- Lid of a damping tank under an air spring. All air between spring and tank must pass an adjustable needle in it, through 0 to 1.8 mm².
- Above: the spring's base, with M5 screws on a 69 mm square, a 67 mm wide air recess, and an O-ring bearing from 71 to 79 mm diameter.
- Below: the tank's flat 84 mm square flange, with a 63 mm mouth and M5 screws on the same square.
- The needle enters the outer side 36 mm below the top, 28 mm left of centre seen from outside. Its gland has an M10 x 1 shank, 8 mm long.
- Needle, in depths from that side: an 8 mm collar moves between 8 and 12.5 mm; an O-ring for a 6 mm bore works at 17 to 21 mm; behind it is a 3.4 mm neck, from 26 mm when shut. The tip tapers to 2.6 mm and shuts where it is 3 mm wide, at 32 mm.
- Passes an 87 mm square window, corner radii 8 mm.
- Dry air, 0.7 MPa. 300 a year.

Every airway is a straight drilled hole, so the part can be milled from one piece of 6061-T6 with no weld to leak. Air comes down a 4 mm riser, 28 mm in from the outer side, into the 6 mm bore round the needle's neck. It passes the 3 mm seat at 32 mm and leaves by a 5 mm throat drilled up from below.

The needle's hole steps down from outside:
- M10 x 1 for the gland.
- 9 mm wide to a depth of 13 mm, where the 8 mm collar moves.
- A 60° lead-in, so that the O-ring isn't cut.
- The 6 mm bore, reamed because the ring slides in it.

The riser opens inside the base's air recess, and the throat inside the tank's mouth. A groove 2.4 mm deep in the underside squeezes a 3 mm O-ring by 20% against the flange.

The body is 84 mm square, 1.5 mm clear of the window each side. Its 58 mm height leaves room for blind M5 holes above and below the needle. It is anodised.

The model, in OpenSCAD:

```openscad
// Mirrored block.

$fn = 96;
eps = 0.01;

LEG_Z = 105;
LEG_H = 377;
CAP_Z = LEG_Z + LEG_H;
CAP_T = 12;
TANK_SEAL = [68, 3];  // bore, cord
GROOVE_DEPTH = 0.8;  // of the cord
GROOVE_WIDTH = 1.3;  // of the cord
SEAL_BORE = 6;
SEAL_MOUTH = 7;
SEAL_LEAD_IN = 60;
BLOCK = 84;
BLOCK_H = 58;
BLOCK_R = 8;
TANK_HOLES = 69;
TANK_THREAD = 5;
TANK_PITCH = 0.8;
TANK_TAPPED = 11;
NEEDLE_Z = 458;
NEEDLE_OFFSET = 28;
NEEDLE_DROP = CAP_Z + CAP_T - NEEDLE_Z;
GLAND_THREAD = 10;
GLAND_PITCH = 1;
GLAND_TAPPED = 10;
GLAND_DRILLED = 13;
RISER_AT = 28;
RISER_D = 4;
SEAT_AT = 32;
SEAT_D = 3;
SEAT_L = 4;
THROAT_AT = 37.5;
THROAT_D = 5;
THROAT_L = BLOCK_H - NEEDLE_DROP + SEAT_D;

CORNERS = [[-1, -1], [1, -1], [1, 1], [-1, 1]];  // signs of x and y for the M5 holes

function drill_point(d) = 0.3 * d;

// A face groove for an O-ring, cut upward from z = 0.
module groove(seal) {
    bore = seal[0];
    cord = seal[1];
    rotate_extrude($fn = 240)
        translate([(bore + cord) / 2 - GROOVE_WIDTH * cord / 2, -eps])
            square([GROOVE_WIDTH * cord, GROOVE_DEPTH * cord + eps]);
}

// A tapped hole below z = 0, drilled three pitches deeper.
module blind_tapped(d, pitch, depth) {
    core = (d - pitch) / 2;
    drilled = depth + 3 * pitch;
    rotate_extrude()
        polygon([
            [0, eps], [0, -drilled - drill_point(2 * core)], [core, -drilled],
            [core, -depth], [d / 2, -depth], [d / 2, eps]
        ]);
}

// The needle's stepped bore below z = 0: gland thread, seal bore with its lead-in, seat.
module needle_port() {
    gland_core = (GLAND_THREAD - GLAND_PITCH) / 2;
    lead_in = (SEAL_MOUTH - SEAL_BORE) / 2 / tan(SEAL_LEAD_IN / 2);
    rotate_extrude()
        polygon([
            [0, eps], [0, -SEAT_AT - SEAT_L],
            [SEAT_D / 2, -SEAT_AT - SEAT_L], [SEAT_D / 2, -SEAT_AT],
            [SEAL_BORE / 2, -SEAT_AT], [SEAL_BORE / 2, -GLAND_DRILLED - lead_in],
            [SEAL_MOUTH / 2, -GLAND_DRILLED], [gland_core, -GLAND_DRILLED],
            [gland_core, -GLAND_TAPPED], [GLAND_THREAD / 2, -GLAND_TAPPED],
            [GLAND_THREAD / 2, eps]
        ]);
}

// The throat, drilled upward from z = 0.
module throat() {
    rotate_extrude()
        polygon([
            [0, -eps], [THROAT_D / 2, -eps], [THROAT_D / 2, THROAT_L],
            [0, THROAT_L + drill_point(THROAT_D)]
        ]);
}

// The tank's lid. The only way from the spring to the tank is drilled in it: down the riser, past the needle, down the throat.
module orifice_block() {
    difference() {
        translate([0, 0, -BLOCK_H])
            linear_extrude(BLOCK_H)
                offset(r = BLOCK_R)
                    square(BLOCK - 2 * BLOCK_R, center = true);

        translate([BLOCK / 2, NEEDLE_OFFSET, -NEEDLE_DROP])
            rotate([0, 90, 0])
                needle_port();

        translate([BLOCK / 2 - RISER_AT, NEEDLE_OFFSET, -NEEDLE_DROP])
            cylinder(d = RISER_D, h = NEEDLE_DROP + eps);

        translate([BLOCK / 2 - THROAT_AT, NEEDLE_OFFSET, -BLOCK_H])
            throat();

        translate([0, 0, -BLOCK_H])
            groove(TANK_SEAL);

        for (c = CORNERS)
            translate([c[0] * TANK_HOLES / 2, c[1] * TANK_HOLES / 2, 0]) {
                blind_tapped(TANK_THREAD, TANK_PITCH, TANK_TAPPED);
                translate([0, 0, -BLOCK_H])
                    rotate([180, 0, 0])
                        blind_tapped(TANK_THREAD, TANK_PITCH, TANK_TAPPED);
            }
    }
}

mirror([0, 1, 0])
    orifice_block();
```
